At the end of a robot's forearm, one body carries the tool drive and pitches ±120° in a fork whose cheeks stand 31 mm to each side. From the wrist centre, the pitch reducer's 70 mm ring seats 13.5 mm right, with six M3 on a 64 mm circle, and a 13 mm bearing for its input lies 15 to 20 mm right, with an M3 end screw whose head reaches to 11.5 mm right. A bearing carrier with a 23 mm spigot seats 24 mm left, with four M2.5 on a 31 mm circle. The tool reducer comes from below: 42 mm body, 54 mm square flange seating at 53 mm, eight M3 on a 51 mm circle, and a 23 mm input housing above it, whose four M2.5 heads on a 36 mm circle reach up to 35.5 mm below the centre. To set the pitch axis at 0°, a 5 mm origin pin goes through the left cheek and 7 mm into the body's left face, 30 mm below the centre. Mitre gears, 21.4 mm across, mesh at the centre in grease of their own. At ±121° a 28 mm buffer, centred 47.8 mm behind the pitch axis and 15 to 25 mm left, stops the body with 1.8 kN. Quantity: 400 yearly.

The gears mesh well only if the two axes cross squarely, so the bores are cut in one solid piece. I mill it from 6061.

- **Barrel:** 70 mm across, like the pitch reducer's ring. Below it a 54 mm square nose matches the tool reducer's flange.
- **Gear room:** two 23 mm bores meet at the centre. The one from the left stops 2 mm past the middle, and the one from below leaves 2 mm of wall toward the pitch reducer, but only 1.25 mm at the pocket for the input's end screw. So the two greases stay apart.
- **Input bearing:** a 19 mm hub reaches into the pitch reducer and holds the 13 mm bearing in a 3 mm wall.
- **Stop:** the buffer touches 47.8 × cos 59° = 24.6 mm below the pitch axis. Flat flanks, 27 mm from the middle, run from 17 to 36 mm below it, so the blow lands well inside them.
- **Greasing:** each of the three grease rooms has an M4 thread for a nipple and another for a drain.

CAD program (CadQuery, mm):

```python
"""Wrist housing, drawn from the wrist centre: x forward, y to the left, z up. J5 is the pitch drive, J6 the tool drive.

A wall parts the room of the mitre gears from that of the pitch reducer.
"""

from math import acos, atan2, cos, hypot, pi, radians, sin, sqrt
import cadquery as cq

LEAD_IN = 0.5
SNUG = 0.01  # h6, on the spigot that centres the pitch reducer
CLEAR = {2.5: 2.9, 3: 3.4, 4: 4.5, 5: 5.5, 8: 9}
WASHER = {3: (3.2, 7, 0.5), 4: (4.3, 9, 0.8), 8: (8.4, 16, 1.6)}  # ISO 7089


class NIPPLE:  # DIN 3405 funnel nipple
    thread, tapped, way, spot_face = 4, 6, 3.3, 8.5


class ORIGIN_PIN:
    diameter, depth, wrist = 5, 7, 30


class SIZE_14:
    length, cup, cam, outer_circle = 17.5, 37, 6, 64


class SIZE_11:
    body, inner_circle, screw = 42, 36, 2.5


CAM_RECESS = 3.5


class B686:
    outside, width = 13, 5


SHIM, RUNNING_GAP = 1.5, 0.5
SIXTEEN = [22.5 * k for k in range(16)]


class J5:
    outer_angles = range(0, 360, 60)


class J6:
    body, flange = 23, 2
    inner_angles = (30, 150, 210, 330)


class TRUNNION:
    spigot, circle, screw = 23, 31, 2.5


class FORE:
    cheek = 31


class WRIST:
    barrel, step = 35, 14
    boss, left = 24, 24
    nose, nose_from, nose_to, corner = 27, -36, -53, 7
    reducer, bore_to = -40, -5.5
    spigot, wall, hub = 1.5, -2, 19
    circle, flank = 51, -17


class WRIST_GREASE:
    gears, pitch, turn, roll, sink = (6, 0), (0, 0), -15, (0, -40), 1


class WRIST_DRAINS:
    gears, pitch, sink, roll, turn = (0, 6), (0, -6), 2.2, (0, -29), 14.5


class NOSE_RECESS:
    width, height, depth = 22, 10, 2.5


PLANES = {"x": ("YZ", 1), "y": ("XZ", -1), "z": ("XY", 1)}


def plane(axis, at):
    """The workplane across an axis: (y, z) across x, (x, z) across y, (x, y) across z."""
    flat, sign = PLANES[axis]
    return cq.Workplane(flat).workplane(offset=sign * at)


def polar(circle, angles):
    return [(circle / 2 * cos(radians(a)), circle / 2 * sin(radians(a))) for a in angles]


def tangent_normal(a, b):
    """The way, in radians, in which the line from one wheel to the next looks outward."""
    return atan2(b[1] - a[1], b[0] - a[0]) - acos((a[2] - b[2]) / hypot(b[0] - a[0], b[1] - a[1]))


def rim(wheel, angle):
    return (wheel[0] + wheel[2] * cos(angle), wheel[1] + wheel[2] * sin(angle))


def prism(wheels, axis, start, end):
    """A prism inside a line that runs anticlockwise round the wheels."""
    pairs = list(zip(wheels, wheels[1:] + wheels[:1]))
    normals = [tangent_normal(a, b) for a, b in pairs]
    line = plane(axis, start).moveTo(*rim(wheels[0], normals[-1]))
    for k, (a, b) in enumerate(pairs):
        sweep = (normals[k] - normals[k - 1]) % (2 * pi) - (2 * pi if a[2] < 0 else 0)
        if a[2]:
            line = line.threePointArc(rim(a, normals[k - 1] + sweep / 2), rim(a, normals[k]))
        line = line.lineTo(*rim(b, normals[k]))
    return line.close().extrude(PLANES[axis][1] * (end - start))


def rods(spots, diameter, axis, start, end):
    return plane(axis, start).pushPoints(spots).circle(diameter / 2).extrude(PLANES[axis][1] * (end - start))


def seat(diameter, axis, mouth, floor):
    """A bore on the axis with a lead-in at its mouth."""
    face = plane(axis, mouth).plane
    inward = face.zDir * (PLANES[axis][1] * (1 if floor > mouth else -1))
    lead_in = cq.Solid.makeCone(diameter / 2 + LEAD_IN, diameter / 2, LEAD_IN, face.origin, inward)
    return rods([ORIGIN], diameter, axis, mouth, floor).union(cq.Workplane(obj=lead_in))


def grease_way(spot, axis, outside, face, end):
    """The spot face and thread of a nipple, and the hole behind it."""
    way = rods([spot], NIPPLE.way, axis, face, end)
    way = way.union(rods([spot], NIPPLE.thread, axis, face, face + (NIPPLE.tapped if end > face else -NIPPLE.tapped)))
    if outside != face:
        way = way.union(rods([spot], NIPPLE.spot_face, axis, outside, face))
    return way


ORIGIN = (0, 0)
J5_OUTPUT = SIZE_14.length - FORE.cheek
DIAGONALS = (45, 135, 225, 315)
NOSE_SCREWS = polar(WRIST.circle, SIXTEEN[1::2])
J5_TAIL = -CAM_RECESS - SIZE_14.cam - SHIM - B686.width  # J5's second bearing lies beyond the wave generator, in the wrist housing
WRIST_HUB = CAM_RECESS + SIZE_14.cam + 2 * RUNNING_GAP - FORE.cheek
WRIST_HUB_FLOOR = RUNNING_GAP - J5_TAIL - FORE.cheek
J6_FLOOR = WRIST.reducer + J6.flange + RUNNING_GAP


def wrist_outline():
    w = WRIST
    waist = -sqrt((w.barrel + 7.5) ** 2 - (w.nose + 7) ** 2)
    return [(-w.nose, w.nose_to, 0), (w.nose, w.nose_to, 0), (w.nose + 7, waist, -7), (0, 0, w.barrel), (-w.nose - 7, waist, -7)]


def wrist_boss_outline():
    """The trunnion's boss, with the two flanks that meet the stop's buffer."""
    w, top, blend = WRIST, WRIST.flank, 4.5
    x = sqrt((w.boss + blend + 0.1) ** 2 - (top + blend) ** 2)
    half = [(w.nose, w.nose_from, 0), (w.nose, top, 0), (x, top + blend, -blend)]
    return [*half, (0, 0, w.boss), *((-u, v, r) for u, v, r in half[::-1])]


def nose_block():
    w = WRIST
    block = cq.Workplane("XY", origin=(0, 0, w.nose_to)).box(2 * w.nose, 2 * w.nose, w.nose_from - w.nose_to, centered=(True, True, False))
    return block.edges("|Z").fillet(w.corner)


def nose_recess():
    floor = WRIST.nose - NOSE_RECESS.depth
    recess = plane("x", floor).center(*WRIST_DRAINS.roll).rect(NOSE_RECESS.width, NOSE_RECESS.height).extrude(WRIST.barrel - floor)
    return recess.edges("|X").fillet(3)


w, g, d = WRIST, WRIST_GREASE, WRIST_DRAINS
wrist = (
    prism(wrist_outline(), "y", J5_OUTPUT, w.step)
    .union(prism(wrist_boss_outline(), "y", w.step, w.left))
    .union(rods([ORIGIN], SIZE_14.cup - 1.3 - SNUG, "y", J5_OUTPUT, J5_OUTPUT - w.spigot))
    .union(rods([ORIGIN], w.hub, "y", J5_OUTPUT, WRIST_HUB))
    .union(nose_block())
    .cut(seat(TRUNNION.spigot, "y", w.left, w.wall))
    .cut(seat(B686.outside, "y", WRIST_HUB, WRIST_HUB_FLOOR))
    .cut(rods([ORIGIN], WASHER[3][1] + 1.5, "y", WRIST_HUB_FLOOR, WRIST_HUB_FLOOR + 3.5))
    .cut(seat(SIZE_11.body, "z", w.nose_to, J6_FLOOR))
    .cut(rods([ORIGIN], J6.body, "z", w.nose_to, w.bore_to))
    .cut(rods(polar(SIZE_11.inner_circle, J6.inner_angles), CLEAR[5], "z", J6_FLOOR, J6_FLOOR + SIZE_11.screw))
    .cut(rods(polar(SIZE_14.outer_circle, J5.outer_angles), 3, "y", J5_OUTPUT, J5_OUTPUT + 10))
    .cut(rods(polar(TRUNNION.circle, DIAGONALS), TRUNNION.screw, "y", w.left, w.left - 8))
    .cut(rods(NOSE_SCREWS, 3, "z", w.nose_to, w.nose_to + 10))
    .cut(rods([(0, -ORIGIN_PIN.wrist)], ORIGIN_PIN.diameter, "y", w.left, w.left - ORIGIN_PIN.depth))
    .cut(grease_way(g.gears, "x", w.barrel, w.barrel - g.sink, TRUNNION.spigot / 2 - 1))
    .cut(grease_way(g.pitch, "x", -w.barrel, g.sink - w.barrel, g.turn + 1))
    .cut(rods([(g.turn, g.pitch[1])], NIPPLE.way, "y", J5_OUTPUT - w.spigot, g.pitch[0]))
    .cut(grease_way(g.roll, "x", -w.nose, g.sink - w.nose, 1 - SIZE_11.body / 2))
    .cut(grease_way(d.gears, "z", w.barrel, w.barrel - d.sink, TRUNNION.spigot / 2 - 1))
    .cut(grease_way(d.pitch, "z", w.barrel, w.barrel - d.sink, d.turn - 1))
    .cut(rods([(d.pitch[0], d.turn)], NIPPLE.way, "y", J5_OUTPUT - w.spigot, d.pitch[1]))
    .cut(nose_recess())
    .cut(grease_way(d.roll, "x", *[w.nose - NOSE_RECESS.depth] * 2, d.turn))
    .cut(rods([(d.turn, d.roll[0])], NIPPLE.way, "z", J6_FLOOR, d.roll[1] + NIPPLE.way))
)

result = wrist
```
